A touch display sits in the sloping front panel of a laboratory hot plate. Design the frame that covers the panel's cut edge and borders the screen. Users tap right up to the edge of the picture and read it from above.

Take the centre of the panel's outer face as datum. The panel is 1.5 mm thick, with an opening of 124 × 79 mm and four 3.4 mm holes at x ±85, y ±35, reached only from behind. It offers a flat area of 210 × 108 mm.

The display's glass measures 121 × 76 mm and stands 2.2 mm proud of the panel; its active area is 110 × 62 mm. A foam gasket 1 mm thick goes between glass and frame and seals when squeezed by 30%. The display has its own screws, so the frame carries only the foam's push, finger pressure and wiping, near room temperature. We build 300 a year and cannot pay for a mould.

Finger access and a sealed glass edge set this section. I mill the frame from 6061 aluminium and anodise it, since there is no mould to pay for.

It is 200 × 98 mm and 8 mm thick, with a 5 mm chamfer round the outside. The window is 111 × 63 mm, 0.5 mm clear of the active area on every side. Its corners keep the cutter's 1.5 mm radius, which still misses the corners of the picture. A bevel at 30° to the face falls 4 mm towards the window and leaves a lip about 1 mm thick, so a fingertip reaches the edge of the picture.

Behind, a recess of 124 × 79 mm gives the glass 1.5 mm along each side. Its corners have a 4.5 mm radius and leave the square corners of the glass only 4.5 − 3 × √2 = 0.26 mm, so centre the picture in the window before tightening the display's screws. At 2.9 mm deep it leaves 2.9 − 2.2 = 0.7 mm for the 1 mm foam, the 30% squeeze it needs.

The four M3 threads are blind, 6.2 mm deep, so no screw shows in front.

CAD program (FreeCAD, mm):

```python
"""Bezel."""

import math

import FreeCAD as App
import Part
from FreeCAD import Vector

BEZEL, BEZEL_T, BEZEL_R, BEZEL_CHAMFER = (200, 98), 8, 10, 5
SCREEN, BEVEL_W, BEVEL_ANGLE = (111, 63), 7, 30  # clears the active area of a 5 inch 16:9 panel, 110 x 62
SCREEN_R = 1.5  # the cutter's radius in the corners
BEZEL_SCREWS, BEZEL_THREAD = (170, 70), 6.2
DISPLAY = (121, 76)
DISPLAY_SEAT = 2.9
DISPLAY_PLAY = 1.5
DISPLAY_CUT = tuple(size + 2 * DISPLAY_PLAY for size in DISPLAY)


def corners(w, h):
    return [(i * w / 2, j * h / 2) for i in (-1, 1) for j in (-1, 1)]


def rounded_box(w, h, r, t):
    box = Part.makeBox(w, h, t, Vector(-w / 2, -h / 2, 0))
    upright = [e for e in box.Edges if abs(e.Vertexes[0].Z - e.Vertexes[1].Z) > t / 2]
    return box.makeFillet(r, upright)


def rectangle(w, h, z):
    x, y = w / 2, h / 2
    return Part.makePolygon([
        Vector(-x, -y, z), Vector(x, -y, z), Vector(x, y, z), Vector(-x, y, z), Vector(-x, -y, z),
    ])


bezel = rounded_box(*BEZEL, BEZEL_R, BEZEL_T)
top_edges = [e for e in bezel.Edges if e.CenterOfMass.z > BEZEL_T - 0.01]
bezel = bezel.makeChamfer(BEZEL_CHAMFER, top_edges)

bevel_top = (SCREEN[0] + 2 * BEVEL_W, SCREEN[1] + 2 * BEVEL_W)
inset = BEZEL_T * math.tan(math.radians(90 - BEVEL_ANGLE))
bevel = Part.makeLoft([
    rectangle(bevel_top[0] - 2 * inset, bevel_top[1] - 2 * inset, 0),
    rectangle(*bevel_top, BEZEL_T),
], True, True)
bezel = bezel.cut(bevel)

bezel = bezel.cut(rounded_box(*SCREEN, SCREEN_R, BEZEL_T))
bezel = bezel.cut(rounded_box(*DISPLAY_CUT, 3 * DISPLAY_PLAY, DISPLAY_SEAT))
for x, y in corners(*BEZEL_SCREWS):
    bezel = bezel.cut(Part.makeCylinder(1.5, BEZEL_THREAD, Vector(x, y, 0)))

result = bezel.removeSplitter()
Part.show(result)
```
